The side arms of our cargo drone are 58 mm tubes that slide into the ends of a box beam and come out again for transport. Design the sleeve between tube and beam.

Datum: x = 0 at the M6 lock screw, which enters level from either side and pulls the tube toward it; x runs outward.
- Beam: 74 mm square inside, ending at x = 216. Both side walls have 60 mm high windows between x = 24 and 207; top and bottom are whole.
- Connector: its flange seats on your inner face at x = -22, with M3 screws 33 mm each side of the axis. Its 36 mm body enters the bore.
- Arm collar: seats on your outer face at x = 212, with an M6 screw 27 mm up and 27 mm to either side.

The rotors lift 900 N at x = 1,195. No play in flight; any clamp is worked from below. 160 a year.

The lift puts about 900 x 998 / 197 = 4.6 kN on the tube's root and 5.5 kN on the mouth. The windowed side walls are poor at carrying that, so one piece runs from root to mouth and carries it past them.

It starts as a 6061 extrusion, sawn to 234 mm. Squares of 73.6 mm remain at both ends to fit the beam. Between them it is turned to a 63 mm waist, which saves mass. With both ends held, the waist bends at 5.5 kN x 82 mm / 6,546 mm³ = 69 MPa, against a yield of about 240.

Twelve M4 threads take screws through the beam's whole top and bottom. The bore is 58.3 mm, so the arm slides by hand. A slot and a slit free the mouth's lower half as a 13 mm jaw, which an M4 screw from below draws up on the tube; the lock screw pulls the root tight. The beam's bottom needs a 7.5 mm hole at x = 205, y = 33, to pass the M4 screw's head and its key.

The part in CadQuery (millimetres):

```python
"""Side sleeve."""

import cadquery as cq

BEAM = 80
WALL = 3
HALF = BEAM / 2
CROSS_END = 670
SIDE_LOCK = 454
CLEAR = {3: 3.4, 4: 4.5, 5: 5.5, 6: 6.6, 8: 8.5, 10: 10.5}
TUBE_PLAY, SPIGOT_PLAY = 0.3, 0.4  # round a tube as drawn, and in its bore
ARM_D = 58
ARM_BORE = ARM_D + TUBE_PLAY
BLOCK, BLOCK_SCREW_Y, BLOCK_TAP = BEAM - 2 * WALL - SPIGOT_PLAY, 24, 12
ROOT_BACK, ROOT_FRONT, ROOT_SCREW_X, PLUG_SCREW_Y, PLUG_TAP = -22, 18, 11, 33, 8
MOUTH_BLOCK_L, MOUTH_SCREW_X, COLLAR_T, COLLAR_SCREW = 30, -24, 4, 27
WAIST_D, WAIST_R, BLOCK_CHAMFER = 63, 3, 2
JAW_W, JAW_SLOT, CLAMP_SLIT = 13, 4, 1.5
CLAMP_SCREW = (-7, 33)
CLAMP_SEAT = -10
CLAMP_TAP = 13
CLAMP_NOTCH = 8
SIDE_MOUTH = CROSS_END - SIDE_LOCK


def both(values):
    """The values and their negatives."""
    return sorted({s * v for v in values for s in (1, -1)})


def four(x, y):
    return [(x, y), (-x, y), (-x, -y), (x, -y)]


ROOT_SCREWS = four(ROOT_SCREW_X, BLOCK_SCREW_Y)
MOUTH_SCREWS = [(MOUTH_SCREW_X, y) for y in both([BLOCK_SCREW_Y])]


def block(x, length):
    """The squares are milled to suit each lot of box tube; the corners stay as extruded."""
    return (
        cq.Workplane("YZ", origin=(x, 0, 0))
        .rect(BLOCK, BLOCK)
        .extrude(length)
        .edges("|X")
        .chamfer(BLOCK_CHAMFER)
    )


mouth = SIDE_MOUTH

face, (x, y) = mouth - COLLAR_T, CLAMP_SCREW

waist_l = face - MOUTH_BLOCK_L - ROOT_FRONT
waist_profile = (
    cq.Sketch()
    .push([(ROOT_FRONT + waist_l / 2, WAIST_D / 2 + BLOCK / 2)])
    .rect(waist_l, BLOCK)
    .reset()
    .vertices("<Y")
    .fillet(WAIST_R)
)
waist = cq.Workplane("XY").placeSketch(waist_profile).revolve(360, (0, 0, 0), (1, 0, 0))
bore = cq.Workplane("YZ", origin=(ROOT_BACK, 0, 0)).circle(ARM_BORE / 2).extrude(face - ROOT_BACK)

sleeve = (
    block(ROOT_BACK, face - ROOT_BACK)
    .cut(waist)
    .cut(bore)
    .faces("<X or >X")
    .edges("%CIRCLE")
    .chamfer(1)
)

block_taps = (
    cq.Workplane("XY", origin=(0, 0, BLOCK / 2))
    .pushPoints(ROOT_SCREWS + [(face + u, v) for u, v in MOUTH_SCREWS])
    .circle(2)
    .extrude(-BLOCK_TAP)
)
plug_taps = (
    cq.Workplane("YZ", origin=(ROOT_BACK, 0, 0))
    .pushPoints([(v, 0) for v in both([PLUG_SCREW_Y])])
    .circle(1.5)
    .extrude(PLUG_TAP)
)
collar_taps = (
    cq.Workplane("YZ", origin=(face, 0, 0))
    .pushPoints([(v, COLLAR_SCREW) for v in both([COLLAR_SCREW])])
    .circle(3)
    .extrude(-BLOCK_TAP)
)
cross_hole = cq.Workplane("XZ").circle(CLEAR[6] / 2).extrude(BLOCK, both=True)
sleeve = (
    sleeve.cut(block_taps)
    .cut(block_taps.mirror("XY"))
    .cut(plug_taps)
    .cut(collar_taps)
    .cut(cross_hole)
)

jaw_slot = (
    cq.Workplane("XZ")
    .center(face - JAW_W - JAW_SLOT / 2, JAW_SLOT / 2 - HALF)
    .slot2D(BEAM, JAW_SLOT, 90)
    .extrude(BLOCK, both=True)
)
slit_l = JAW_W + JAW_SLOT / 2
clamp_slit = cq.Workplane("XY").box(slit_l, BEAM, CLAMP_SLIT).translate((face - slit_l / 2, BEAM / 2, 0))
clamp_notch = (
    cq.Workplane("XY", origin=(face, 0, CLAMP_SEAT))
    .center(x, (y + BEAM) / 2)
    .slot2D(BEAM - y + CLAMP_NOTCH, CLAMP_NOTCH, 90)
    .extrude(-BEAM)
)
at_mouth = cq.Workplane("XY", origin=(face, 0, 0))
clamp_clearance = at_mouth.pushPoints([CLAMP_SCREW]).circle(CLEAR[4] / 2).extrude(CLAMP_SEAT)
clamp_tap = at_mouth.pushPoints([CLAMP_SCREW]).circle(4 / 2).extrude(CLAMP_TAP)

result = (
    sleeve.cut(jaw_slot)
    .cut(clamp_slit)
    .cut(clamp_notch)
    .cut(clamp_clearance)
    .cut(clamp_tap)
)
```
